- Closes the far side of a robot's wrist fork once the wrist is in place. It must go on in one straight move along y.
- Datum: wrist axis along y, z toward the tool; mm.
- The fork's body meets it at y = 18, from z = −42 up. It has 4.2 x 1.2 spigots with screw pilots at (±16, −38).
- The fork sits on a 38 mm hub round the z axis. The hub's top, at z = −38.8, reaches y = 19, so the cheek's foot must clear it.
- The wrist's flank turns at y = 19.5, ±115°. Its root end sweeps a radius of 31.5 round the axis in the middle of its width, drawn in to 29 at the flank.
- A 20 mm idler disc, face at y = 21, with M2 threads on a 14 circle, carries the wrist here: about 6 N.
- A three-wire lead with a plug of 8 x 6 x 4 lies in a 7 x 3.5 channel in the underside of the fork's floor, which opens at y = 18, x = 0, from z = −38.8 up. It turns into the wrist beside the disc.
- A 2 mm gauge pin must reach the wrist at (13, −19).
- The outside continues the fork's round shape, radius 29.5 at the axis.
- 300 a year, in a dry room.

With only 6 N to carry, shape matters more than strength here. I print the cheek in PA12 powder, hollow toward the root with a 1.8 mm skin and solid round the axis.

The idler disc sits in a pocket 20.2 mm across and 1 mm deep. That centres it, so its four M2 screws pass clearance holes. Their heads are sunk in wells down to y = 25.

Just below the disc a window, 13 x 8 mm, passes the finished plug. The lead is threaded through before the cheek closes, and then runs inside the hollow.

At the root, one spigot enters a round 4.4 mm hole and the other a slot 0.6 mm longer, pointing at the first. The cheek is thus located without depending on the exact distance between two printed spigots. Two screws from outside close it, and a 2.1 mm hole takes the gauge pin.

The model, in FreeCAD:

```python
"""Wrist yoke cheek. Closes last, over the wrist and the lead"""

import math
import FreeCAD as App
import Part
from FreeCAD import Vector

FOREARM = 128
WALL, THIN_WALL = 2.2, 1.8
PLAY = 0.2  # round what is laid into a printed pocket
SEAM = 0.5  # gap between links that move
RIM_RADIUS = 1.2
FAR = 70  # reach of a cut that runs out of the piece
BOSS_D, SPIGOT_D, SPIGOT_H, SPIGOT_SLOT = 7.5, 4.2, 1.2, 0.6  # closing-screw bosses locate the cheek
SHELL_SCREW_SEAT = 3
PILOT_DEPTH = 6
TAPPING_CLEAR = 2.4
TAPPING_HEAD = 4.7
CLEAR = {2: 2.4, 2.5: 2.9, 3: 3.4, 4: 4.5, 5: 5.5}
HEAD_ROOM = {2: 4.2, 2.5: 5, 3: 6.2, 4: 8}
CHAMFER = 0.3
MOUTH = 0.5
CHEEK_GAP = 40
HORN_POCKET = 1
HORN_FACE = 5
HORN_D, HORN_CIRCLE, HORN_THREAD = 20, 14, 2
HUB_RECESS = 1.5
HUB_FLANGE_D, HUB_TOP = 38, 15.2
J5_FACE = 69
WINDOW = (13, 8)
ZERO_PIN_D = 2.1
J6_ZERO = (13, -19)
FOREARM_SEAM = 75
CHEEK_BOSS_D, CHEEK_SCREW_SEAT = 22, 25
WRIST_YOKE_PROFILE, WRIST_YOKE_TIP = [(29, FOREARM_SEAM + SEAM - FOREARM), (29.1, -36), (29.4, -15), (29.5, 0)], 33
WRIST_FLOOR, WRIST_FLOOR_RADIUS = -36, 7
LEAD_CHANNEL, LEAD_CHANNEL_Y = (7, 3.5), 5
CHEEK_SPLIT, CHEEK_SCREWS = (18, -42), [(-16, -38), (16, -38)]  # y and z from which the far cheek is a piece of its own

FOREARM_HUB_Z = J5_FACE + HORN_FACE - FOREARM


def circle(d, angles=(0, 90, 180, 270)):
    return [(d / 2 * math.cos(math.radians(a)), d / 2 * math.sin(math.radians(a))) for a in angles]


def cross_rods(d, y0, y1, places=((0, 0),)):
    """Cylinders along y at places (x, z)."""
    return [Part.makeCylinder(d / 2, y1 - y0, Vector(x, y0, z), Vector(0, 1, 0)) for x, z in places]


def block(x, y, z):
    """A box between pairs of coordinates; a single number is a width about the middle."""
    spans = [(-v / 2, v / 2) if isinstance(v, (int, float)) else v for v in (x, y, z)]
    return Part.makeBox(*[b - a for a, b in spans], Vector(*[a for a, b in spans]))


def mouths(d, y, way, places=((0, 0),), size=MOUTH):
    """Chamfers for holes along y whose mouths lie at y and open toward way."""
    return [
        Part.makeCone(d / 2 - PLAY, d / 2 + 3 * size, 3 * size + PLAY,
                      Vector(x, y - way * (size + PLAY), z), Vector(0, way, 0))
        for x, z in places
    ]


def ball_ended(profile, tip, wall=0):
    """The far half of a round link with a domed end about its pitch axis."""
    points = [Vector(r - wall, 0, z) for r, z in profile]
    top, bottom = Vector(0, 0, tip - wall), Vector(0, 0, points[0].z)
    side = Part.BSplineCurve()
    side.interpolate(Points=points, InitialTangent=Vector(0, 0, 1), FinalTangent=Vector(0, 0, 1))
    dome = Part.Ellipse(top, points[-1], Vector(0, 0, 0))
    outline = Part.Wire([
        side.toShape(),
        Part.Arc(dome, 0, math.pi / 2).toShape(),
        Part.LineSegment(top, bottom).toShape(),
        Part.LineSegment(bottom, points[0]).toShape(),
    ])
    return Part.Face(outline).revolve(Vector(0, 0, 0), Vector(0, 0, 1), 180)


def fork(gap, floor, radius):
    """The U-shaped pocket between two cheeks."""
    pocket = block(2 * FAR, gap, (floor, floor + 2 * FAR))
    corners = [e for e in pocket.Edges if abs(e.CenterOfMass.x) < 0.01 and e.CenterOfMass.z < floor + 0.01]
    return pocket.makeFillet(radius, corners)


def cheek_holes(gap, seat, face, zero):
    """Pocket and screw holes for the idler in the far cheek, with the lead's window and the gauge pin's hole."""
    screws = circle(HORN_CIRCLE)
    holes = cross_rods(HORN_D + PLAY, 0, gap / 2 + HORN_POCKET)
    holes += mouths(HORN_D + PLAY, gap / 2, -1, size=CHAMFER)
    holes += cross_rods(CLEAR[HORN_THREAD], 0, FAR, screws)
    holes += cross_rods(HEAD_ROOM[HORN_THREAD], seat, FAR, screws)
    holes += mouths(HEAD_ROOM[HORN_THREAD], face, 1, screws)
    start = HORN_D / 2 + 1.5
    holes.append(block(WINDOW[0], (gap / 2 - 1, gap / 2 + WALL + 2), (-start - WINDOW[1], -start)))
    holes += cross_rods(ZERO_PIN_D, 0, FAR, [zero])
    return holes


def slot(d, y0, y1, x, z):
    """A slot along x, cut along y."""
    r, h = d / 2, SPIGOT_SLOT / 2
    a, b = Vector(x - h, y0, z - r), Vector(x + h, y0, z - r)
    c, e = Vector(x + h, y0, z + r), Vector(x - h, y0, z + r)
    outline = Part.Wire([
        Part.LineSegment(a, b).toShape(),
        Part.Arc(b, Vector(x + h + r, y0, z), c).toShape(),
        Part.LineSegment(c, e).toShape(),
        Part.Arc(e, Vector(x - h - r, y0, z), a).toShape(),
    ])
    return Part.Face(outline).extrude(Vector(0, y1 - y0, 0))


def spigot_holes(screws, y=0):
    """The first spigot locates the far piece, the second clocks it in a slot that points at the first"""
    holes = []
    for d, start, end in ((SPIGOT_D + PLAY, y, y + SPIGOT_H + PLAY), (TAPPING_CLEAR, y, FAR), (TAPPING_HEAD, y + SHELL_SCREW_SEAT, FAR)):
        holes += cross_rods(d, start, end, screws[:1])
        holes.append(slot(d, start, end, *screws[1]))
    return holes


def cheek_face(profile):
    """How far out a ball-ended cheek stands at its screws."""
    return math.sqrt(profile[-1][0] ** 2 - (HORN_CIRCLE / 2) ** 2)


def wrist_yoke_body():
    hub_top, rim = FOREARM_HUB_Z + HUB_TOP, WRIST_YOKE_PROFILE[0][1]
    width, height = LEAD_CHANNEL

    room = ball_ended(WRIST_YOKE_PROFILE, WRIST_YOKE_TIP, THIN_WALL)
    room = room.cut(fork(CHEEK_GAP + 2 * THIN_WALL, hub_top - HUB_RECESS, THIN_WALL))
    room = room.cut(block(2 * FAR, 2 * FAR, (-CHEEK_BOSS_D / 2, FAR)))
    for boss in cross_rods(BOSS_D, CHEEK_SPLIT[0] - PILOT_DEPTH, FAR, CHEEK_SCREWS):
        room = room.cut(boss)

    yoke = ball_ended(WRIST_YOKE_PROFILE, WRIST_YOKE_TIP)
    yoke = yoke.cut(fork(CHEEK_GAP, WRIST_FLOOR, WRIST_FLOOR_RADIUS))
    # the rim, where the pocket breaks out of the round outside
    rim_edges = [e for e in yoke.Edges
                 if not isinstance(e.Curve, Part.Line) and 1 < e.BoundBox.YMax < CHEEK_GAP / 2 + 1]
    yoke = yoke.makeFillet(RIM_RADIUS, rim_edges)
    yoke = yoke.fuse(block(width + 3, (LEAD_CHANNEL_Y - 1.5, CHEEK_GAP / 2 + 1), (hub_top, hub_top + height + 1.5)))  # roof over the lead
    yoke = yoke.cut(room)
    yoke = yoke.cut(block(width, (LEAD_CHANNEL_Y, CHEEK_GAP / 2 + 4), (hub_top - HUB_RECESS, hub_top + height)))
    yoke = yoke.cut(Part.makeCylinder((HUB_FLANGE_D + PLAY) / 2, hub_top - rim, Vector(0, 0, rim)))
    for hole in cheek_holes(CHEEK_GAP, CHEEK_SCREW_SEAT, cheek_face(WRIST_YOKE_PROFILE), J6_ZERO):
        yoke = yoke.cut(hole)
    return yoke


cheek = wrist_yoke_body()
cheek = cheek.common(block(2 * FAR, (CHEEK_SPLIT[0], FAR), (CHEEK_SPLIT[1] + PLAY, FAR)))
for hole in spigot_holes(CHEEK_SCREWS, CHEEK_SPLIT[0]):
    cheek = cheek.cut(hole)

result = cheek.removeSplitter()
Part.show(result)
```
